Brass discs, 7 mm across and 3 mm thick, climb a spiral ledge inside a vibrating bowl. Some ride on others. This part must let a single lying disc pass and turn the upper one of a pair back into the bowl.

- The ledge spans 85 to 109 mm radius. It rises 24 mm a turn in the direction of travel, which is clockwise seen from above, and falls outward at 2.8 degrees.
- Mounting face: flat and upright in the bowl's wall, 110.6 mm from the axis. It has two M3 inserts, one 10 mm above the other; the lower is about 10 mm above the ledge.
- Height must be adjustable downward by 1 mm.
- People clearing jams push on it with up to 50 N.
- It is rubbed by discs at 100 Hz for two shifts and must not scratch them.
- 200 a year.

Constant rubbing and a hand's push call for hard sheet, so I take 2 mm stainless 420. It is laser cut and bent while soft, then hardened, and tumbled so that no edge marks the discs.

One 45 degree bend sets the blade across the ledge, slanting inward in the direction of travel. A riding disc slides along it to the ledge's open edge. Reaching that edge from the wall takes a blade 67.6 mm long.

The ledge climbs beneath the blade, and its surface is higher toward the middle, so the lower edge rises 5.5 mm over that length. It clears the ledge by just over 4 mm at the wall and stays under 6 mm: one disc passes, two don't. Slots with 1 mm of travel let it down.

With 50 N at the tip toward the bowl's centre, the section through the slots, 11.7 mm net, sees 50 × 76 / 7.8 = 490 MPa, which hardened 420 bears. The short inserts are the weaker link and need a pull test. The tip's corners have a 6 mm radius for the sake of hands.

The part in OpenSCAD (millimetres):

```openscad
/*
Wiper. The foot lies on z = 0, the mounting face, with its screws on the y axis; the blade clears one lying part.

As mounted, y points up from 4.6 above the ledge at the screws, x in the direction of travel and z toward the bowl's centre.
*/

$fn = 96;
eps = 0.01;

CLEAR = 3.4;                // clearance holes, M3
WIPER_T = 2;
WIPER_H = 20.5;
WIPER_BEND = 45;
WIPER_BEND_R = 3;
WIPER_HEEL = 6;
WIPER_FOOT = 7.3;
WIPER_BLADE = 67.6;
WIPER_RISE = 5.5;
WIPER_TIP = 6;
WIPER_HOLES = [5.5, 15.5];
WIPER_SET = 1;              // in its slots it can be set this much lower

function polar(r, angle) = [r * cos(angle), r * sin(angle)];

bend = [
    WIPER_FOOT + (WIPER_BEND_R + WIPER_T) * sin(WIPER_BEND),
    0,
    (WIPER_BEND_R + WIPER_T) * (1 - cos(WIPER_BEND))
];

// Section of the bent strip, from the heel to just past the blade's tip
module strip_section() {
    centre = [WIPER_FOOT, WIPER_BEND_R + WIPER_T];
    steps = 24;
    tip = polar(WIPER_BLADE + eps, WIPER_BEND);
    polygon([
        [-WIPER_HEEL, 0],
        for (i = [0 : steps])
            centre + polar(WIPER_BEND_R + WIPER_T, -90 + WIPER_BEND * i / steps),
        centre + polar(WIPER_BEND_R + WIPER_T, WIPER_BEND - 90) + tip,
        centre + polar(WIPER_BEND_R, WIPER_BEND - 90) + tip,
        for (i = [steps : -1 : 0])
            centre + polar(WIPER_BEND_R, -90 + WIPER_BEND * i / steps),
        [-WIPER_HEEL, WIPER_T]
    ]);
}

// Outline square to the blade, which starts at x = 0; behind it, the full height runs on past the heel
module blade_outline() {
    back = WIPER_HEEL + WIPER_FOOT + 10;
    slope = atan(WIPER_RISE / WIPER_BLADE);
    x = WIPER_BLADE - WIPER_TIP;
    hull() {
        translate([-back, 0]) square([back, WIPER_H]);
        translate([x, x * tan(slope) + WIPER_TIP / cos(slope)]) circle(WIPER_TIP);
        translate([x, WIPER_H - WIPER_TIP]) circle(WIPER_TIP);
    }
}

module slot(length, d) {
    hull()
        for (y = [-length / 2, length / 2])
            translate([0, y]) circle(d = d);
}

difference() {
    intersection() {
        translate([0, WIPER_H + eps, 0])
            rotate([90, 0, 0])
                linear_extrude(WIPER_H + 2 * eps) strip_section();
        translate(bend)
            rotate([0, -WIPER_BEND, 0])
                translate([0, 0, -1])
                    linear_extrude(WIPER_HEEL + WIPER_FOOT + 10) blade_outline();
    }
    for (h = WIPER_HOLES)
        translate([0, h + WIPER_SET / 2, -eps])
            linear_extrude(WIPER_T + 2 * eps) slot(WIPER_SET, CLEAR);
}
```
